In a robot's waist, a gear turns the torso, but a separate roller bearing carries it. The hub joins the three. Datum: the gear's output face, heights upward.

1. Gear: output 152 mm across, to be centred on its rim over 3 mm, with twelve M8 threads on a 140 mm circle.
2. Bearing: inner ring 115 mm bore and 28 mm wide, its underside at height 16, with twelve M8 holes on a 139 mm circle.
3. The torso's floor lies on the ring and has a 115 mm bore to be centred. Its screws enter the hub by 14.4 mm.
4. A seal carrier of 92 mm is pressed in from below, and cables pass through the middle.
5. The gear's grease room, open between radii 48 and 57 mm, must be filled and vented from above.
6. Peak torque 1,070 N m.
7. The surrounding bore is 192 mm.
8. Yearly need: 150.

All the interfaces share one axis and must run true, so this is a turned part. I cut it from thick C45 tube and blacken it.

A 166 mm flange, 16 mm thick, lies on the gear, and a 3 mm lip fits round the output's rim. A sleeve rises from it to height 50. Its lower part, 114.96 mm, centres the bearing. The top is 114.88 mm, looser, so that the heavy torso drops on easily.

Both screw circles are almost the same size, so I set them half a pitch apart: the gear's heads lie sunk between the threads for the ring. Grip carries the torque. Twelve M8 screws at about 27 kN, friction 0.15 and a 70 mm radius give 3.4 kN m, three times the peak, so dowels are not needed.

Two 4.2 mm ways run down the sleeve's 11.5 mm wall into the grease room, each with an M5 thread at the top for its plug. They have the M5 tapping size over their whole length: the thread's core may be 4.33 mm at most, and ways of 4.5 mm would leave it under 60% of its full depth.

The part in build123d (millimetres):

```python
"""Waist hub."""

from math import cos, dist, radians, sin, tan
from types import SimpleNamespace as Sizes
from build123d import *

PITCH = {2: 0.4, 2.5: 0.45, 3: 0.5, 4: 0.7, 5: 0.8, 6: 1, 8: 1.25, 12: 1.75, 16: 2}
CLEAR = {2: 2.4, 2.5: 2.9, 3: 3.4, 4: 4.5, 5: 5.5, 6: 6.6, 8: 9, 16: 18}
LEAD_IN = 0.5
SLIP = 0.04
WIDE_SLIP = 0.12
DRIVES = dict(
    large=Sizes(gear=45, od=190, flange=12, body=164, ring=38, length=49, output=152, teeth=114, plug=20, pilot=3, web=12, seat_depth=24,
                bolts=(180, 6, 18, 60), out_bolts=(140, 8, 12, 25), dowel=20, wave_bolts=(64, 4, 4, 20), shaft=60, bore=50, collar=76, tube=(47, 43), bearing=(78, 10), seal=(72, 8), hub=88,
                nose=55, nose_seal=(63, 5), carrier=92, press=0.09, stator=(150, 112, 19, 7), shrink=0.1, air_gap=0.5, yoke=98, key=(5, 3), clip=(57, 2), shim=75, brake=(154, 26),
                torque=6.8, watts=2000, amps=7, brake_torque=10, brake_watts=20, socket=("Mini-Fit 2x2", 11), wire="AWG18"),
    medium=Sizes(gear=32, od=142, flange=10, body=119, ring=29, length=38, output=110, teeth=82, plug=15, pilot=2.5, web=9, seat_depth=20,
                 bolts=(132, 5, 12, 50), out_bolts=(100, 5, 16, 18), dowel=16, wave_bolts=(44, 3, 4, 12), shaft=40, bore=33, collar=52, tube=(31, 28), bearing=(52, 7), seal=(47, 4), hub=58,
                 nose=37, nose_seal=(47, 4), carrier=66, press=0.08, stator=(110, 77, 16, 5), shrink=0.09, air_gap=0.4, yoke=66, key=(4, 2), clip=(37.5, 1.75), shim=50, brake=(113, 20),
                 torque=2.9, watts=900, amps=3.5, brake_torque=5, brake_watts=14, socket=("Micro-Fit 2x2", 8), wire="AWG20"),
    small=Sizes(gear=25, od=110, flange=8, body=93, ring=22, length=29, output=85, teeth=62, plug=11, pilot=2, web=7, seat_depth=16,
                bolts=(102, 4, 12, 40), out_bolts=(77, 4, 16, 14), dowel=12, wave_bolts=(35, 3, 4, 8), shaft=30, bore=24, collar=43, tube=(22.5, 19.5), bearing=(42, 7), seal=(37, 4), hub=47,
                nose=28, nose_seal=(35, 4), carrier=50, press=0.07, stator=(86, 62, 13, 4.5), shrink=0.08, air_gap=0.4, yoke=54, key=(3, 1.8), clip=(28.6, 1.5), shim=42, brake=(88, 16),
                torque=1.4, watts=450, amps=1.8, brake_torque=2.5, brake_watts=10, socket=("Micro-Fit 2x2", 8), wire="AWG22"),
)
FRAME_WEB = 4
BOARD_POST = 1
BOARD_THICK = 1.6
CAP_WALL = 2
TUBE_COLLAR = 1.5
COLLAR_GAP = 1.5
CODE_RING, READ_GAP, DISC_THICK = (4, 14, 0.5), 2.4, 1  # the code ring's radii over the shaft's, and its thickness; its distance from the board; the disc that carries it
for d in DRIVES.values():
    d.face = d.flange + d.length
    d.floor = d.flange - FRAME_WEB
    d.stack_top = d.floor - 1 - d.stator[3]
    d.stack_end = d.stack_top - d.stator[2]
    d.hub_end, d.hub_top = d.stack_end + 6, d.flange + d.bearing[1]
    d.plug_seat = d.face - 1.5 - d.plug
    d.plug_floor = d.plug_seat + d.plug - 7
    d.nose_seal_at = d.plug_floor + d.wave_bolts[1] + 1
    d.nose_top = d.nose_seal_at + d.nose_seal[1]
    d.tube_seat = d.nose_top + COLLAR_GAP + TUBE_COLLAR
    d.brake_top = d.stack_end - d.stator[3] - 1
    d.brake_end = d.brake_top - d.brake[1]
    d.yoke_end, d.clip_at = d.brake_top + 2, d.brake_top - 6
    d.board_at = d.brake_end - BOARD_POST
    d.shaft_end = round(d.board_at - BOARD_THICK - READ_GAP - CODE_RING[2] - DISC_THICK, 1)
    d.back = d.shaft_end - 1 - CAP_WALL
    d.board_y = -(d.shaft / 2 + 6)
    d.socket_r = d.stator[0] / 2 - 2.5 - d.socket[1] / 2
    d.cap_screws = [(side * (d.brake[0] / 2 - 5), 0) for side in (1, -1)]
GREASE_PLUG = 5
SLEW = Sizes(bore=115, outside=240, wide=28, track=178, roller=11, inner_bolts=(139, 8, 12, 60), outer_bolts=(217, 8, 12, 35), ring_screw=30, sink=(14, 8.6))
HUB_FLANGE = (166, 16)
HUB_PILOT = 6


def polar(radius, angle):
    return radius * cos(radians(angle)), radius * sin(radians(angle))


def circle_of(diameter, count, start=None):
    """Places on a bolt circle; it straddles the X axis unless start is given."""
    return [polar(diameter / 2, (180 / count if start is None else start) + 360 * k / count) for k in range(count)]


def corners(points):
    """Corners (u, v), (u, v, radius) or (u, v, -chamfer), with each chamfer worked out as two corners."""
    out = []
    for before, point, after in zip([points[-1], *points], points, [*points[1:], points[0]]):
        if len(point) == 3 and point[2] < 0:
            out += [tuple(p - point[2] * (q - p) / dist(point[:2], other[:2]) for p, q in zip(point[:2], other)) for other in (before, after)]
        else:
            out.append(point)
    return out


def polygon(points):
    points = corners(points)
    with BuildSketch(mode=Mode.PRIVATE) as sketch:
        with BuildLine():
            Polyline(*[p[:2] for p in points], close=True)
        make_face()
        for u, v, radius in [p for p in points if len(p) == 3]:
            fillet(sketch.vertices().sort_by_distance((u, v, 0))[0], radius)
    face = sketch.sketch.face()
    return face if face.normal_at().Z > 0 else -face


def section(profile):
    """The half section (radius, height) of a turned piece."""
    return Plane.XZ * polygon(profile)


def turned(profile, axis=Axis.Z):
    plane = Plane.XZ if axis == Axis.Z else Plane((0, 0, 0), x_dir=(0, 0, 1), z_dir=(0, 1, 0))
    return Solid.revolve(plane * polygon(profile), 360, axis)


def tap_drill(thread, depth):
    """The drill's diameter and full depth for a blind thread."""
    return round((thread - PITCH[thread]) * 20) / 20, depth + 2 * PITCH[thread]


def holes(kind, size, places, depth, top=0):
    """A pattern of holes that start at top: "tap", "blind" and "pin" (reamed) are blind; "drill", "ream" and "thread" go through; "sink" is a flat counterbore."""
    return Sizes(kind=kind, size=size, places=places, depth=depth, top=top)


def hole_cutters(plane, *patterns):
    out = []
    for h in patterns:
        end = [(0, -h.depth)]
        if h.kind in ("tap", "pin"):
            drill, deep = tap_drill(h.size, h.depth) if h.kind == "tap" else (round(h.size - 0.2, 1), h.depth + 1)
            end = [(drill / 2, -h.depth), (drill / 2, -deep), (0, -deep - drill / 2 * tan(radians(20)))]
        if h.kind == "blind":
            end = [(0, -h.depth - h.size / 2 * tan(radians(20)))]
        cutter = turned([(0, 0.2), (h.size / 2, 0.2), (h.size / 2, -h.depth), *end])
        out += [plane.location * Pos(*place, h.top) * cutter for place in h.places]
    return out


HUB_TOP = HUB_FLANGE[1] + SLEW.wide + HUB_PILOT


def hub_profile():
    """The gear's output face is z = 0; the sleeve centres the roller ring and the torso."""
    d, rim, (seat, pilot) = DRIVES["large"], HUB_FLANGE[0] / 2, ((SLEW.bore - play) / 2 for play in (SLIP, WIDE_SLIP))
    return [(d.carrier / 2, 0, -LEAD_IN), (d.output / 2, 0), (d.output / 2, -d.pilot, -LEAD_IN), (rim, -d.pilot, -LEAD_IN), (rim, HUB_FLANGE[1], -LEAD_IN), (seat, HUB_FLANGE[1]),
            (seat, HUB_TOP - HUB_PILOT - 1), (pilot, HUB_TOP - HUB_PILOT), (pilot, HUB_TOP, -1), (d.carrier / 2, HUB_TOP, -1)]


def hub_holes():
    (circle, thread, count, _), thick = DRIVES["large"].out_bolts, HUB_FLANGE[1]
    screws, grease = circle_of(circle, count), circle_of((SLEW.bore + DRIVES["large"].carrier) / 2, 2)
    return [holes("drill", CLEAR[thread], screws, thick + 0.2, thick), holes("sink", SLEW.sink[0], screws, SLEW.sink[1], thick),
            holes("thread", SLEW.inner_bolts[1], circle_of(SLEW.inner_bolts[0], SLEW.inner_bolts[2], 0), thick + 0.2, thick),
            # the plugs' tapping drill runs right through as the grease way
            holes("drill", tap_drill(GREASE_PLUG, 9.5)[0], grease, HUB_TOP + 0.2, HUB_TOP), holes("thread", GREASE_PLUG, grease, 9.5, HUB_TOP)]


with BuildPart() as hub:
    revolve(section(hub_profile()))
    for pattern in hub_holes():
        add(hole_cutters(Plane.XY, pattern), mode=Mode.SUBTRACT)

result = hub.part
```
